- Earths a rolling switchgear truck through a fixed copper strip, at every point of its travel.
- Datum: the rear pair of four Ø6.6 holes in the truck's steel floor; y rearward. The pairs are 30 mm apart, the holes 24 mm to each side of the middle.
- The strip lies on the middle line, 6 to 16 mm below the floor's underside. It begins at y 201 with an 18 mm wide tip, is 30 mm wide from y 225 and ends at y 561.
- From there the truck travels 200 mm rearward. It also comes off the strip at the front and must find it again unaided.
- A steel deck lies 16 mm below the floor.
- Fault: 54.8 kA peak, 21.7 kA for 4 s.
- 300 a year.

The contact has to spring and carry a fault current, so one piece does both: a 12 mm square bar of CuCr1Zr, bent to a long U and silvered. This alloy keeps its spring force where plain copper would go soft.

Two legs give 288 mm², or 75 A/mm² in the fault. They grip the strip's edges at y 238, just past its taper, and after 200 mm they are still on it. The current runs the same way in both legs, which draws them together.

Each jaw is bent 2.8 mm further in than it sits. Over 238 mm that presses it with 3 × 128,000 × 1728 × 2.8 / 238³ ≈ 138 N. The stress across the last bolt hole is about 130 MPa.

Beyond the contact point the tips turn outward, 4 mm over 22 mm, and lead the jaws onto the strip. Four M6 threads go right through the bar. It is 12 mm deep, so it stays 4 mm off the deck.

The part in build123d (millimetres):

```python
"""Earth shoe. Two opposed jaws, 288 mm2 together, drawn as they grip the earth strip with 138 N each. A fault current runs the same way in both and on along the strip, so it draws them shut. The origin lies on the middle line at the floor's underside, 64 in front of the datum, the rear pair of holes."""

import itertools
from build123d import *

RIGHT = (1, 0, 0)
REAR = (0, 1, 0)
UP = (0, 0, 1)
CUT = Mode.SUBTRACT
STRIP_WIDTH = 30
SHOE_BAR = 12
SHOE_PITCH = 48
SHOE_BEND = 22
SHOE_FIXING = (34, 64)
SHOE_ROOT = 72
SHOE_REACH = 230
SHOE_TOE = (22, 4)


def about(middle, size):
    return middle - size / 2, middle + size / 2


def seat(way, x, y, z):
    """A place whose z axis points the given way."""
    return Plane((x, y, z), x_dir=REAR if way[0] else RIGHT, z_dir=way).location


def row(way, *coordinates):
    """Places at every combination of the x, y and z given."""
    return [seat(way, *point) for point in itertools.product(*(c if isinstance(c, (tuple, list)) else [c] for c in coordinates))]


SHOE_HOLES = row(UP, about(0, SHOE_PITCH), SHOE_FIXING, 0)


def outline(corners, radius=0):
    with BuildSketch() as sketch:
        with BuildLine():
            Polyline(*corners, close=True)
        make_face()
        if radius:
            fillet(sketch.vertices(), radius)
    return sketch.sketch


def window(us, vs, radius=0):
    return outline([(us[0], vs[0]), (us[1], vs[0]), (us[1], vs[1]), (us[0], vs[1])], radius)


def centred(size, radius=0, middle=(0, 0)):
    return window(about(middle[0], size[0]), about(middle[1], size[1]), radius)


def drill(places, d, at=Location(), span=(-9, 0)):
    """Holes under fasteners at these places, in a piece that stands at at."""
    with Locations(*[at.inverse() * p * Pos(0, 0, sum(span) / 2) for p in places]):
        Cylinder(d / 2, span[1] - span[0], mode=CUT)


def swept(corners, radius, section, across=None):
    """Bar, rod or wire that is bent at these corners. across: the way of the section's x axis, where the bar starts askew."""
    with BuildPart() as bar:
        with BuildLine() as path:
            FilletPolyline(*corners, radius=radius) if corners[2:] else Line(*corners)
        heading = (Vector(corners[1]) - Vector(corners[0])).normalized()
        start = Plane(corners[0], x_dir=across, z_dir=heading).location if across else seat(tuple(heading), *corners[0])
        sweep(start * section, path.line)
    return bar.part


SHOE_KNEE = ((STRIP_WIDTH + SHOE_BAR) / 2, SHOE_ROOT + SHOE_REACH)
SHOE_LEG = [(SHOE_KNEE[0] + SHOE_TOE[1], SHOE_KNEE[1] + SHOE_TOE[0]), SHOE_KNEE, (SHOE_PITCH / 2, SHOE_ROOT), (SHOE_PITCH / 2, 0)]
SHOE_LINE = [(x, y, -SHOE_BAR / 2) for x, y in SHOE_LEG + [(-x, y) for x, y in reversed(SHOE_LEG)]]

with BuildPart() as shoe:
    add(swept(SHOE_LINE, SHOE_BEND, centred((SHOE_BAR, SHOE_BAR)), UP))
    drill(SHOE_HOLES, 6, span=(-SHOE_BAR, 0))

result = shoe.part
```
